We need the lower surface of a drone's left outer wing panel, 100 a year. From the leading edge at the panel's inner end, x aft and s outward, the panel runs to s = 820 while its chord falls from 241 to 173 mm and its leading edge moves 47 aft; the underside is flat behind the first fifth of the chord. The skin meets an upper skin at both edges and lies on ribs at s = 3, 140, 290, 436, 626 and 810, with foam between the first four. An aileron fills s = 439 to 807, hinged at x = 186. Ahead of it the skin also lies on a web 2 mm thick, centred on x = 176.5, that runs between the last three ribs. A servo lid's frame, 50 x 42 mm, comes through flush at x = 129, s = 481. At 3 g the air load is about 0.9 kPa, outdoors in sun and rain.

The widest stretch without foam lies between the ribs at 436 and 626. Taken as a strip 150 mm wide, 1 mm of polycarbonate sees 0.75 x 0.0009 x 150² = 15 MPa, about a quarter of its yield stress. How far it bows is to be tested.

At 100 a year an injection tool for a skin 0.8 m long can't pay. I vacuum-form sheet over one tool and rout the edges and openings. The shape suits that: it is shallow, almost flat and has no undercut.

The skin stops 0.08 mm short of the plane where it meets the upper one, and starts 0.6 mm outside the panel joint, so the neighbouring panel never rubs on it. The aileron's opening begins 5 mm ahead of the hinge and leaves 1.5 mm at each end. The servo lid's opening is 50.8 x 42.8 mm, a gap of 0.4 mm all round the frame.

CAD program (CadQuery, mm):

```python
"""Outer bottom skin left.

The brief's datum, the leading edge at the panel's inner end, lies at (347, -380, 0). x runs aft, s runs toward -y,
and z runs up from the plane where the two skins meet.
"""

import math
import cadquery as cq

SEAM = 0.08  # each half shell ends this far from its parting plane
INNER = ((100, 327, 592), (380, 347, 588))  # span station, leading and trailing edge at each end of a panel
OUTER = (INNER[1], (1200, 394, 567))
JOINT_Y, TIP_Y = OUTER[0][0], OUTER[1][0]
NOSE_OF_WING = (347, 212.5)
INCIDENCE = 2.1
FLAT_FROM = 0.2  # the underside is flat aft of this share of the chord
SKIN = 1.0
PANEL_GAP = 0.6
ESC_BAY_AT = (462, 178)
AILERON_AT, AILERON_SPAN, AILERON_COVE = (533, 845), (819, 1187.5), 5
SERVO_AT = (-53, -1.6)
COVER = (50, 42, 1)
WING_COVER = (-4, 16, 0)
CHORD = (
    cq.Location((NOSE_OF_WING[0], 0, NOSE_OF_WING[1]))
    * cq.Location((0, 0, 0), (0, 1, 0), INCIDENCE)
    * cq.Location((-NOSE_OF_WING[0], 0, 0))
)  # the skins' parting plane


def between(rows, t):
    """The values at t on the straight line through two rows (t, values...)."""
    a, b = rows
    return [u + (v - u) * (t - a[0]) / (b[0] - a[0]) for u, v in zip(a[1:], b[1:])]


def wing_point(nose, tail, u):
    """Station and height over the chord of the inside of the lower skin, at the share u squared of the chord."""
    t, chord = u * u, tail - nose - 2 * SKIN
    high = -math.tan(math.radians(INCIDENCE)) * (1 - t) * math.copysign(math.sqrt(1 - (1 - min(t / FLAT_FROM, 1)) ** 2), u)
    return cq.Vector(nose + SKIN + chord * t, 0, chord * high)


def wing_line(nose, tail, offset):
    """The lower line of a wing section, offset outward from the inside of the skin."""
    points = []
    for u in (k / 24 for k in range(25)):
        way = (wing_point(nose, tail, u + 1e-4) - wing_point(nose, tail, u - 1e-4)).normalized()
        points.append(wing_point(nose, tail, u) + cq.Vector(way.z, 0, -way.x) * offset)
    return cq.Edge.makeSpline(points, parameters=list(range(25)))


def wing_height(panel, x, y):
    """Height of the underside of the wing at a point of its plan."""
    nose, tail = between(panel, y)
    inside = wing_point(nose, tail, math.sqrt((x - nose - SKIN) / (tail - nose - 2 * SKIN)))
    return (CHORD * cq.Location(inside)).toTuple()[0][2] - (SKIN + SEAM)


def over_chord(x, z):
    """The station, in the skins' own frame, of a point of the wing."""
    return (CHORD.inverse * cq.Location((x, 0, z))).toTuple()[0][0] if not callable(CHORD.inverse) else (
        CHORD.inverse() * cq.Location((x, 0, z))
    ).toTuple()[0][0]


FLOOR_Z = wing_height(INNER, *ESC_BAY_AT)  # the flat underside of the inner panel


def window(x0, x1, y0, y1, radius):
    """A cutter for a rounded opening."""
    return (
        cq.Workplane("XY", origin=((x0 + x1) / 2, (y0 + y1) / 2, -20))
        .rect(x1 - x0, y1 - y0)
        .extrude(60)
        .edges("|Z")
        .fillet(radius)
    )


def skin_blank():
    """The lower skin as it comes off the forming tool; it lies on its parting plane."""
    sections = []
    first, last = JOINT_Y + PANEL_GAP, TIP_Y - 0.2
    for y in (first + (last - first) * k / 12 for k in range(13)):
        outside, inside = (wing_line(*between(OUTER, y), offset) for offset in (SKIN, 0))
        edge, round_off = (inside.endPoint() + cq.Vector(x, 0, -z) * SKIN for x, z in ((0.8, 0), (0.66, 0.55)))
        rim = [
            cq.Edge.makeThreePointArc(outside.endPoint(), round_off, edge),
            cq.Edge.makeLine(edge, inside.endPoint()),
            inside,
            cq.Edge.makeLine(inside.startPoint(), outside.startPoint()),
        ]
        sections.append(cq.Wire.assembleEdges([outside, *rim]).moved(cq.Location((0, y, -SEAM))))
    return cq.Workplane(obj=cq.Solid.makeLoft(sections))


# What the router takes out of the skin, in plan
aileron = window(
    over_chord(AILERON_AT[0] - AILERON_COVE, FLOOR_Z), 620, AILERON_SPAN[0] - 1.5, AILERON_SPAN[1] + 1.5, 2
)
bay_x = over_chord(AILERON_AT[0] + SERVO_AT[0] + WING_COVER[0], FLOOR_Z)
bay_y = AILERON_AT[1] + WING_COVER[1]
bay_l, bay_w = COVER[0] + 0.8, COVER[1] + 0.8
servo_bay = window(bay_x - bay_l / 2, bay_x + bay_l / 2, bay_y - bay_w / 2, bay_y + bay_w / 2, 3.4)

piece = skin_blank().cut(aileron).cut(servo_bay)

result = piece.mirror("XZ")
```
